This block carries a folding rotor arm at the corner of an aircraft's body, between two deck plates 36 mm apart. Measure from the point where the arm's axis meets the face on which it closes. The arm turns on an upright 5 mm pin in that face's plane, 20.5 mm to one side; its knuckle is 22 mm high over the bush flanges. On the other side a spring-loaded lock pin, 8 mm across and 16.5 mm long behind its nose, slides outward 7.5 mm behind the face, into a catch plate 24 mm off centre. A notch in its rear side, from 3.3 to 8.5 mm behind the nose and down to a flat 3 mm off its axis, is there for a keeper. Cables cross the face through a rubber grip 15.4 x 20.4 x 5 mm, centred 5.5 mm toward the hinge, and their 16 x 8 mm plugs must pass. An adjustable stop must end the fold. The rotor lifts with up to 100 N, 333 mm out. One design should serve left and right corners, outdoors; 1,200 a year.

The lift puts 100 x 0.333 = 33 N m on the face. With the upper edge pressed 18 mm above centre, hinge pin and lock pin share about 1.9 kN of pull. I mill the block from 7075 and anodise it.

The hinge side is a fork with a 22.1 mm slot, which leaves two lips of almost 7 mm; the pin bore is reamed through both at once. The lock pin gets an 8 mm bore, 19 mm deep, in a boss that ends just short of the catch plate. A 3 mm dowel across the rear edge of that bore stands in the pin's notch and keeps it in.

The cable window is 15 x 20 mm for 14.5 mm, which squeezes the grip by 0.4 mm, then narrows to 12 x 18 mm. That ledge stops the grip, and the plug still passes. An M6 thread in the hinge-side flank takes the stop screw. Deck threads lie alike above and below, so the block turns over for the other hand. A pocket and a window behind save weight.

The part in FreeCAD (millimetres):

```python
"""Hinge block."""

import FreeCAD as App
import Part
from FreeCAD import Vector
from math import radians, sqrt, tan

PITCH = {2: 0.4, 3: 0.5, 4: 0.7, 6: 1}
LEAD_IN = 0.5
GRIP_X = -14.5
GRIP_LEDGE = (1.5, 1)
BLOCK_L, BLOCK_H, BLOCK_FLANK, BLOCK_SIDE = 32, 36, 23, -19.5
PIN_Y = 20.5
PIN_D = 5
KNUCKLE_R = 4.5
FORK_H, FORK_FLOOR = 22.1, -5.3
BLOCK_BLIND, BLOCK_FRONT, BLOCK_REAR = (-10, -7), (-9, 9), [(-27, -12), (-27, 15)]
WINDOW_Y, WINDOW_W, WINDOW_H = 5.5, 15, 20  # cable way
ROOM_X, ROOM_Y, ROOM_W, ROOM_H = -16, 1.75, 37.5, 23  # lightening pocket
SKY_X, SKY_Y, SKY_L, SKY_W = -22.5, 1.5, 13, 18  # lightening window
BOSS_L, BOSS_H, BOSS_Y = 16, 13.8, -23.8
STOP_X = -10
STOP_D = 6
PAWL_X = -7.5
PAWL_D = 8
PAWL_BORE_L = 19
KEY_D, KEY_L, KEY_Y, KEY_FLAT = 3, 24, -16.8, 3  # keeper dowel and the flat that it runs on
KEY_X = PAWL_X - KEY_FLAT - KEY_D / 2 - 0.05
X = Vector(1, 0, 0)
Y = Vector(0, 1, 0)
Z = Vector(0, 0, 1)
SIDES = (-1, 1)


def hole(part, at, way, d, depth, point=False):
    """A round hole from at along way; point adds a drill's cone."""
    part = part.cut(Part.makeCylinder(d / 2, depth, Vector(*at), way))
    if point:
        part = part.cut(Part.makeCone(d / 2, 0, d / 2 / tan(radians(59)), Vector(*at) + way * depth, way))
    return part


def tapped(part, at, way, size, depth):
    """A blind tapped hole, drilled three pitches deeper."""
    part = hole(part, at, way, size - PITCH[size], depth + 3 * PITCH[size], point=True)
    return hole(part, at, way, size, depth)


def lead_in(part, at, way, d):
    """The chamfer at the mouth of a bore."""
    r, height = d / 2 + LEAD_IN, LEAD_IN + 0.1
    return part.cut(Part.makeCone(r, r - height, height, Vector(*at), way))


def block(xs, ys, zs, way=None, radius=0):
    """A box, with its edges along way rounded."""
    box = Part.makeBox(*(abs(b - a) for a, b in (xs, ys, zs)), Vector(min(xs), min(ys), min(zs)))
    if radius:
        edges = [e for e in box.Edges if e.tangentAt(e.FirstParameter).cross(way).Length < 1e-6]
        box = box.makeFillet(radius, edges)
    return box


def about(middle, size):
    return middle - size / 2, middle + size / 2


def plan(z, radius):
    """The block's outline, with the knuckle blended into the flank."""
    pin = Vector(0, PIN_Y, z)
    rise = BLOCK_FLANK + radius - PIN_Y
    centre = pin + Vector(-sqrt((KNUCKLE_R + radius) ** 2 - rise ** 2), rise, 0)
    on_flank = centre - Y * radius
    on_knuckle = pin + (centre - pin) * (KNUCKLE_R / (KNUCKLE_R + radius))
    middle = centre + (on_flank + on_knuckle - centre * 2).normalize() * radius
    foot = pin - Y * KNUCKLE_R
    sides = Part.makePolygon([
        on_flank,
        Vector(-BLOCK_L, BLOCK_FLANK, z),
        Vector(-BLOCK_L, BLOCK_SIDE, z),
        Vector(0, BLOCK_SIDE, z),
        foot,
    ])
    knuckle = Part.Arc(foot, pin + X * KNUCKLE_R, on_knuckle).toShape()
    blend = Part.Arc(on_knuckle, middle, on_flank).toShape()
    return Part.Face(Part.Wire(sides.Edges + [knuckle, blend]))


def make_hinge_block():
    part = plan(-BLOCK_H / 2, 5.5).extrude(Z * BLOCK_H)
    part = part.fuse(block((-BOSS_L, 0), (BOSS_Y, BLOCK_SIDE), about(0, BOSS_H))).removeSplitter()
    for room in (
        block((FORK_FLOOR, KNUCKLE_R + 1), (WINDOW_Y, 2 * PIN_Y), about(0, FORK_H), X, 3.5),
        block((GRIP_X, 0), about(WINDOW_Y, WINDOW_W), about(0, WINDOW_H), X, 3.5),
        block((-BLOCK_L, 0), about(WINDOW_Y, WINDOW_W - 2 * GRIP_LEDGE[0]), about(0, WINDOW_H - 2 * GRIP_LEDGE[1]), X, 3.5),  # an XT60 passes
        block((ROOM_X - BLOCK_L, ROOM_X), about(ROOM_Y, ROOM_W), about(0, ROOM_H), X, 3.5),
        block(about(SKY_X, SKY_L), about(SKY_Y, SKY_W), (-BLOCK_H, BLOCK_H), Z, 3.5),
    ):
        part = part.cut(room)
    part = hole(part, (0, PIN_Y, -BLOCK_H / 2), Z, PIN_D, BLOCK_H)
    for s in SIDES:
        part = lead_in(part, (0, PIN_Y, s * BLOCK_H / 2), Z * -s, PIN_D)
        part = tapped(part, (*BLOCK_BLIND, s * BLOCK_H / 2), Z * -s, 3, 9)
    for at in (BLOCK_FRONT, *BLOCK_REAR):
        part = hole(part, (*at, -BLOCK_H / 2), Z, 3, BLOCK_H)
    part = hole(part, (PAWL_X, BOSS_Y, 0), Y, PAWL_D, PAWL_BORE_L)
    part = lead_in(part, (PAWL_X, BOSS_Y, 0), Y, PAWL_D)
    part = hole(part, (KEY_X, KEY_Y, BLOCK_H / 2), Z * -1, KEY_D - 0.2, KEY_L + 2, point=True)
    part = hole(part, (KEY_X, KEY_Y, BLOCK_H / 2), Z * -1, KEY_D, KEY_L + 1)
    part = hole(part, (STOP_X, BLOCK_FLANK, 0), Y * -1, STOP_D, BLOCK_FLANK - WINDOW_Y)
    return part.removeSplitter()


result = make_hinge_block()
Part.show(result)
```
